Design the housing of a pneumatic three-jaw gripper, 1,000 a year, for 7 bar. Heights count from its front face.

- Jaws, 120° apart, slide out to 50 from the axis: stem 11.96 wide, then a bar 23.6 × 6.96, underside at 10.52. Each takes 1,050 N at a finger face 3.5 in front, one alone up to 3,150.
- Wedge head: 39.97 across, moving between 1.9 and 20.9. Its 19.97 rod has a 20 × 24 × 2.8 packing.
- Piston packing: 63, moving between 32.7 and 46. Stops, 46 across, at 30 and 52.
- Cover: 64.94 × 4.4, seated at 52 under a 65 × 2.5 circlip.
- Front plate: 58 across, seated at 1, three M3 on 47 between the jaws.
- Robot, at the rear: three M6 on 76 between the jaws, or M5 from the front; two opposite 5 mm dowels on 75, one 18° counter-clockwise of a jaw, seen from the rear.
- Two M5 ports.
- Switch grooves: 4.4 mouth, 5.4 inside, 4.6 deep.

Room: 115 circle, 71 high.

Flats, lobes and undercut switch grooves all run lengthwise, so I extrude the section in 6061-T6 and machine the rest. Lobes reach 50 only where the jaws need guiding, up to 23.5. Above that the wall is turned to 84.5 to save mass.

The jaws slide in the body itself, so it is hard anodised. The slots are 12 and 24 wide, with lead-ins at their mouths. The wedge gets two bearings, 40 H7 for its head and 20 H7 for its rod, because one jaw can load it sideways. The 8 mm partition between cavity and cylinder holds the rod packing and a 3.5 mm bearing land.

The upper port opens into a 63.8 throat above the sealing bore, so the packing doesn't rub on its edge. The lower one runs under the floor and rises at radius 26. Open reliefs, 9.5 wide and 6.5 deep, take the heads of M5 screws from the front.

The model, in FreeCAD:

```python
"""Body."""

from math import cos, radians, sin, tan
import FreeCAD as App
import Part
from FreeCAD import Vector

JAW_ANGLES = (-60, 60, 180)
CORNER_ANGLES = tuple(a + 60 for a in JAW_ANGLES)
BODY_H = 62
BODY_D = 84.5
FLAT_R = 41  # axis to each of the six flats
FLAT_ANGLE = 45  # between a flat's normal and its jaw
TIP_R = 50
TIP_HALF = (FLAT_R - TIP_R * cos(radians(FLAT_ANGLE))) / sin(radians(FLAT_ANGLE))
CORNER_R = FLAT_R / cos(radians(60 - FLAT_ANGLE))
TIP_ROUND, CORNER_ROUND = 2, 6
LOBE_H = 23.5
LOBE_FILLET = 0.8
EDGE = 0.3  # broken edges
LEAD_IN = 0.5
SEAL_LEAD_ANGLE = 20
GROOVE_W, GROOVE_MOUTH, GROOVE_DEPTH, GROOVE_LIP = 5.4, 4.4, 4.6, 1  # for slide-in cylinder switches
GROOVE_OFFSET = 5  # along the flat, toward its lobe
GROOVE_ROUND = 0.4
GROOVE_FLATS = ((-60, 1), (60, -1), (60, 1), (180, -1))  # jaw, side
STEM_W = 12
BAR_W, BAR_H, LIP_H = 24, 7, 10.5
GUIDE_LEAD = 0.4  # lead-in at the mouths of the T-slots
BORE = 63  # H7
SEAT_D = 65
MOUTH_CHAMFER, MOUTH_DEPTH = 0.6, 1
CLIP_GROOVE_D, CLIP_GROOVE_W = 68, 2.7  # JIS B 2804, for a 65 bore
CLIP_GROOVE_TOP = BODY_H - 2.9
CLIP_GROOVE_Z = CLIP_GROOVE_TOP - CLIP_GROOVE_W
SEAT_Z = BODY_H - 10  # shoulder under the cover
SEAL_STEP = 0.4  # radial lead-in at the edges that a seal passes
FLOOR_Z = 30
ROOF_Z = 22  # underside of the partition
ROD_D = 20  # H7, the wedge's rear bearing
CAVITY_D = 40  # H7, the wedge's front bearing
RECESS_D, RECESS_DEPTH = 59, 1  # takes the front plate
MOUNT_PCD, MOUNT_THREAD, MOUNT_DRILL = 76, 6, 5.1
MOUNT_THREAD_DEPTH = 12
RELIEF_W, RELIEF_DEPTH = 9.5, 6.5  # takes the head of an ISO 4762 M5
DOWEL_PCD, DOWEL_D, DOWEL_ANGLE = 75, 5, 78  # H7, for ISO 2338 pins of 5
DOWEL_DEPTH = 5
PORT_ANGLE = JAW_ANGLES[0] - FLAT_ANGLE
OPEN_PORT_Z, CLOSE_PORT_Z = BODY_H - 12, BODY_H - 36
PORT_THREAD, PORT_DRILL, PORT_SINK = 5, 4.2, 0.2
PORT_THREAD_DEPTH, PORT_DRILL_DEPTH = 5, 6.5
AIRWAY_D = 2.5
THROAT_D = BORE + 2 * SEAL_STEP  # above the sealing bore, so that the piston's packing passes the opening port free
THROAT_Z = OPEN_PORT_Z - AIRWAY_D / 2 - EDGE
THROAT_EDGE = 0.1
SCALLOP_D, SCALLOP_DEPTH = 10, 0.4  # takes the burr off that port's airway and sets its edge back
SCALLOP_R = THROAT_D / 2 + SCALLOP_DEPTH - SCALLOP_D / 2
RISER_R, RISER_D = 26, 3  # from the closing port up through the floor
RISER_DEPTH = FLOOR_Z - CLOSE_PORT_Z + RISER_D / 2
DRILL_POINT = 140
ROD_PACKING, ROD_GROOVE_W = (ROD_D, 24, 2.8), 3.2  # the groove of JIS B 2406 P20
ROD_GROOVE_D = ROD_PACKING[1]
ROD_SEAL_LAND = 1  # over the groove; under it the rod bears on the rest of the partition
ROD_SEAL_Z = FLOOR_Z - ROD_SEAL_LAND - ROD_GROOVE_W / 2
PLATE_PCD = 47
PLATE_SCREW = (3, 8)  # ISO 10642
PLATE_THREAD_DEPTH, PLATE_DRILL, PLATE_DRILL_DEPTH = 7, 2.5, 9

ORIGIN = Vector(0, 0, 0)
X_AXIS, Z_AXIS = Vector(1, 0, 0), Vector(0, 0, 1)


def polar(r, angle, z=0):
    return Vector(r * cos(radians(angle)), r * sin(radians(angle)), z)


def point_depth(d):
    """Length of a drill's point."""
    return d / 2 / tan(radians(DRILL_POINT / 2))


def seal_lead(step):
    """Length of a lead-in cone that a seal passes."""
    return step / tan(radians(SEAL_LEAD_ANGLE))


def polygon_face(points):
    return Part.Face(Part.makePolygon(points + points[:1]))


def rounded_face(corners):
    """A face in the XY plane, from its corners as (x, y, radius)."""
    points = [Vector(x, y, 0) for x, y, _ in corners]
    bends = []
    for i, (_, _, r) in enumerate(corners):
        p = points[i]
        back = (points[i - 1] - p).normalize()
        ahead = (points[(i + 1) % len(points)] - p).normalize()
        half = back.getAngle(ahead) / 2
        middle = p + (back + ahead).normalize() * (r / sin(half) - r)
        bends.append((p + back * (r / tan(half)), middle, p + ahead * (r / tan(half))))
    edges = []
    for i, (start, middle, end) in enumerate(bends):
        edges.append(Part.LineSegment(bends[i - 1][2], start).toShape())
        if corners[i][2]:
            edges.append(Part.Arc(start, middle, end).toShape())
    return Part.Face(Part.Wire(edges))


def turned_solid(outline):
    """A solid of revolution about Z, from its outline as (radius, z)."""
    return polygon_face([Vector(r, 0, z) for r, z in outline]).revolve(ORIGIN, Z_AXIS, 360)


def drilled_hole(d, depth, thread=0, thread_depth=0, sink=0):
    """A blind hole down from z = 0, with its drill point, its thread and a chamfer at the mouth."""
    mouth = (thread or d) / 2
    outline = [(0, 0), (mouth + sink, 0)] + [(mouth, -sink)] * bool(sink)
    outline += [(mouth, -thread_depth), (d / 2, -thread_depth)] * bool(thread)
    outline += [(d / 2, -depth), (0, -depth - point_depth(d))]
    return turned_solid(outline)


def body_section():
    """Corners of the extruded profile, counter-clockwise, as (x, y, radius)."""
    lip, floor = FLAT_R - GROOVE_LIP, FLAT_R - GROOVE_DEPTH
    wall = [(FLAT_R, GROOVE_MOUTH / 2), (lip, GROOVE_MOUTH / 2), (lip, GROOVE_W / 2), (floor, GROOVE_W / 2)]
    groove = [(r, -t) for r, t in wall] + wall[::-1]
    corners = []
    for jaw in JAW_ANGLES:
        for side in (-1, 1):
            flat = jaw + side * FLAT_ANGLE
            tip = [(polar(TIP_R, jaw) + polar(side * TIP_HALF, jaw + 90), TIP_ROUND)]
            slot = [(polar(r, flat) + polar(t - side * GROOVE_OFFSET, flat + 90), GROOVE_ROUND * (r != lip))
                    for r, t in groove if (jaw, side) in GROOVE_FLATS]
            corners += slot + tip if side < 0 else tip + slot
        corners.append((polar(CORNER_R, jaw + 60), CORNER_ROUND))
    return [(p.x, p.y, r) for p, r in corners]


def cylinder_profile():
    """The cylinder from its mouth down to the rod's hole, as (radius, z), without grooves."""
    return [(SEAT_D / 2 + MOUTH_CHAMFER, BODY_H), (SEAT_D / 2, BODY_H - MOUTH_DEPTH), (SEAT_D / 2, SEAT_Z),
            (THROAT_D / 2 + THROAT_EDGE, SEAT_Z), (THROAT_D / 2, SEAT_Z - seal_lead(THROAT_EDGE)), (THROAT_D / 2, THROAT_Z),
            (BORE / 2, THROAT_Z - seal_lead(SEAL_STEP)), (BORE / 2, FLOOR_Z), (ROD_D / 2 + EDGE, FLOOR_Z), (ROD_D / 2, FLOOR_Z - EDGE)]


def cavity_profile():
    """The wedge's room from the front face up to the rod's hole, as (radius, z)."""
    return [(RECESS_D / 2, 0), (RECESS_D / 2, RECESS_DEPTH), (CAVITY_D / 2 + LEAD_IN, RECESS_DEPTH),
            (CAVITY_D / 2, RECESS_DEPTH + LEAD_IN), (CAVITY_D / 2, ROOF_Z), (ROD_D / 2 + EDGE, ROOF_Z), (ROD_D / 2, ROOF_Z + EDGE)]


def mouth_flare():
    """One side of a stem slot's mouth, from outside the lobe inward, as (x, y)."""
    return [(TIP_R + 1, STEM_W / 2 + GUIDE_LEAD + 1), (TIP_R - GUIDE_LEAD, STEM_W / 2)]


mount_hole = drilled_hole(MOUNT_DRILL, BODY_H, MOUNT_THREAD, MOUNT_THREAD_DEPTH)
dowel_hole = drilled_hole(DOWEL_D, DOWEL_DEPTH, sink=EDGE)
plate_hole = drilled_hole(PLATE_DRILL, PLATE_DRILL_DEPTH, PLATE_SCREW[0], PLATE_THREAD_DEPTH)
port = drilled_hole(PORT_DRILL, PORT_DRILL_DEPTH, PORT_THREAD, PORT_THREAD_DEPTH, PORT_SINK)
airway = drilled_hole(AIRWAY_D, FLAT_R - RISER_R)
riser = drilled_hole(RISER_D, RISER_DEPTH)

# The extruded section with its four switch grooves
body = rounded_face(body_section()).extrude(Vector(0, 0, BODY_H))
cuts = []

# Round wall over the lobes
waist = rounded_face([(BODY_D / 2, LOBE_H, LOBE_FILLET), (2 * TIP_R, LOBE_H, 0), (2 * TIP_R, BODY_H, 0),
                      (BODY_D / 2 - EDGE, BODY_H, 0), (BODY_D / 2, BODY_H - EDGE, 0)])
cuts.append(waist.rotated(ORIGIN, X_AXIS, 90).revolve(ORIGIN, Z_AXIS, 360))

# Cylinder, rod hole and wedge cavity, with the grooves of circlip and rod seal
cuts.append(turned_solid([(0, 0), *cavity_profile(), *cylinder_profile()[::-1], (0, BODY_H)]))
cuts.append(Part.makeCylinder(CLIP_GROOVE_D / 2, CLIP_GROOVE_W, Vector(0, 0, CLIP_GROOVE_Z)))
cuts.append(Part.makeCone(SEAT_D / 2, SEAT_D / 2 + SEAL_STEP, seal_lead(SEAL_STEP),
                          Vector(0, 0, CLIP_GROOVE_Z - seal_lead(SEAL_STEP))))
cuts.append(Part.makeCylinder(ROD_GROOVE_D / 2, ROD_GROOVE_W, Vector(0, 0, ROD_SEAL_Z - ROD_GROOVE_W / 2)))

# T-slots of the jaws
half_slot = [(STEM_W / 2, 0), (STEM_W / 2, LIP_H - EDGE), (STEM_W / 2 + EDGE, LIP_H),  # clears the root of the jaw's stem
             (BAR_W / 2, LIP_H), (BAR_W / 2, LIP_H + BAR_H)]
slot = polygon_face([Vector(0, y, z) for y, z in half_slot] + [Vector(0, -y, z) for y, z in half_slot[::-1]])
slot = slot.extrude(Vector(TIP_R, 0, 0))
# Lead-ins at the mouth: beside the stem, and on the lips under the bar
flare = polygon_face([Vector(x, y, 0) for x, y in mouth_flare()] + [Vector(x, -y, 0) for x, y in mouth_flare()[::-1]])
flare = flare.extrude(Vector(0, 0, LIP_H))
lip_lead = polygon_face([Vector(TIP_R - GUIDE_LEAD, -BAR_W / 2, LIP_H), Vector(TIP_R, -BAR_W / 2, LIP_H - GUIDE_LEAD),
                         Vector(TIP_R, -BAR_W / 2, LIP_H)])
lip_lead = lip_lead.extrude(Vector(0, BAR_W, 0))
for angle in JAW_ANGLES:
    cuts += [s.rotated(ORIGIN, Z_AXIS, angle) for s in (slot, flare, lip_lead)]

# Reliefs for the heads of the through bolts
inner, outer, half_w = MOUNT_PCD / 2, MOUNT_PCD / 2 + RELIEF_W, RELIEF_W / 2
relief_end = Part.Arc(Vector(inner, half_w, 0), Vector(inner - half_w, 0, 0), Vector(inner, -half_w, 0)).toShape()
relief_sides = Part.makePolygon([Vector(inner, -half_w, 0), Vector(outer, -half_w, 0),
                                 Vector(outer, half_w, 0), Vector(inner, half_w, 0)])
relief = Part.Face(Part.Wire([relief_end] + relief_sides.Edges)).extrude(Vector(0, 0, RELIEF_DEPTH))
cuts += [relief.rotated(ORIGIN, Z_AXIS, a) for a in CORNER_ANGLES]

cuts += [mount_hole.translated(polar(MOUNT_PCD / 2, a, BODY_H)) for a in CORNER_ANGLES]
cuts += [dowel_hole.translated(polar(DOWEL_PCD / 2, a, BODY_H)) for a in (DOWEL_ANGLE, DOWEL_ANGLE + 180)]
plate_hole = plate_hole.rotated(ORIGIN, X_AXIS, 180)
cuts += [plate_hole.translated(polar(PLATE_PCD / 2, a, RECESS_DEPTH)) for a in CORNER_ANGLES]

# The upper port opens under the cover; the lower one rises through the floor
for z in (OPEN_PORT_Z, CLOSE_PORT_Z):
    place = App.Placement(polar(FLAT_R, PORT_ANGLE, z), App.Rotation(Z_AXIS, polar(1, PORT_ANGLE)))
    cuts += [s.transformed(place.toMatrix()) for s in (port, airway)]
cuts.append(Part.makeCylinder(SCALLOP_D / 2, SEAT_Z - THROAT_Z, polar(SCALLOP_R, PORT_ANGLE, THROAT_Z)))
cuts.append(riser.translated(polar(RISER_R, PORT_ANGLE, FLOOR_Z)))

for tool in cuts:
    body = body.cut(tool)

result = body.removeSplitter()
Part.show(result)
```
